- Two M16 swing bolts shut a crusher's hood. Each turns on a pin between a pair of these lugs.
- Datum: pin axis; x away from the machine, z up.
- Pin: 16 diameter, through all four lugs. Bolt eye: 32 across, 17 wide.
- Casing: a 4 mm shell of outer radius 355, centred at x -385, z 0. The lug stands on it below z 0. A deck lies at z -85.
- Hood: above z 0, with its skin's outer face at x -30. It lifts off upward.
- Catch: a plate on the hood, its underside at z 58, reaching to x 20 and slotted for the bolt. The nut sits on top.
- Load: a spanner at an assumed 60 N m gives 60 / (0.2 x 0.016) = 19 kN a bolt, half to each lug. It mustn't bend the shell.
- 1,200 a year, for use indoors.

The nut's 19 kN would dent a 4 mm shell, so the lug keeps that force to itself. A post 36 wide rises from the pin to z 58, and the catch is clamped onto its top. The bolt pulls the pin up, the nut presses the catch down, and the post between them is squeezed. At 8 mm thick it sees 9.4 kN / (36 x 8) = 33 MPa, and the pin bears on it with 73. The weld to the shell carries none of this.

S235 plate is enough, cut by laser with its hole.

The foot follows the casing's 355 radius for about 50, so it can be welded without a gap. Above z -2 the lug steps back to x -24, which leaves 6 to the hood.

The hole is 16.5, for easy threading through four lugs. Its centre lies 0.25 low, so the pin sits on the true axis when it rests against the upper side, where the bolts pull it.

The model, in build123d:

```python
"""Lock lug. About the pin, drawn flat: y here is the brief's z, and the thickness runs along z. Its foot follows the casing's floor. The catch is clamped onto its top, so that the nuts bend no shell."""

from math import acos, atan2, cos, degrees, hypot, radians, sin
from build123d import *

CASE_R = 355
PIN_PLAY = 0.5
LOCK_X = 385
LOCK_PIN_D = 16
LOCK_LUG_T, LOCK_LUG_R, LOCK_HEEL_R, LOCK_HEEL_AT, LOCK_STEP_AT = 8, 18, 30, (-45, -25), (-24, -2)  # about the pin; the step clears the hood
CATCH_UP = 58


def polar(r, angle, centre=(0, 0)):
    return (centre[0] + r * cos(radians(angle)), centre[1] + r * sin(radians(angle)))


def span(x0, y0, x1, y1):
    """The corners of a rectangle."""
    return [(x0, y0), (x1, y0), (x1, y1), (x0, y1)]


def wrap(circles):
    """The face inside a taut line round circles (centre, radius) that are given anticlockwise."""
    pairs = list(zip(circles, circles[1:] + circles[:1]))
    leaves = [degrees(atan2(b[1] - a[1], b[0] - a[0]) - acos((ra - rb) / hypot(b[0] - a[0], b[1] - a[1]))) for (a, ra), (b, rb) in pairs]
    with BuildSketch(mode=Mode.PRIVATE) as face:
        with BuildLine():
            for k, ((a, ra), (b, rb)) in enumerate(pairs):
                middle = leaves[k - 1] + (leaves[k] - leaves[k - 1]) % 360 / 2
                ThreePointArc(polar(ra, leaves[k - 1], a), polar(ra, middle, a), polar(ra, leaves[k], a))
                Line(polar(ra, leaves[k], a), polar(rb, leaves[k], b))
        make_face()
    return face.sketch


with BuildPart() as lug:
    with BuildSketch():
        add(wrap([((0, 0), LOCK_LUG_R), (LOCK_HEEL_AT, LOCK_HEEL_R)]))
        Polygon(*span(-LOCK_LUG_R, 0, LOCK_LUG_R, CATCH_UP), align=None)
        Polygon(*span(-LOCK_X, LOCK_STEP_AT[1], LOCK_STEP_AT[0], LOCK_HEEL_R), align=None, mode=Mode.SUBTRACT)
        with Locations((-LOCK_X, 0)):
            Circle(CASE_R, mode=Mode.SUBTRACT)
    extrude(amount=LOCK_LUG_T)
    with Locations((0, -PIN_PLAY / 2)):  # the pin is welded against the side to which the swing bolts pull it
        Hole((LOCK_PIN_D + PIN_PLAY) / 2)

result = lug.part
```
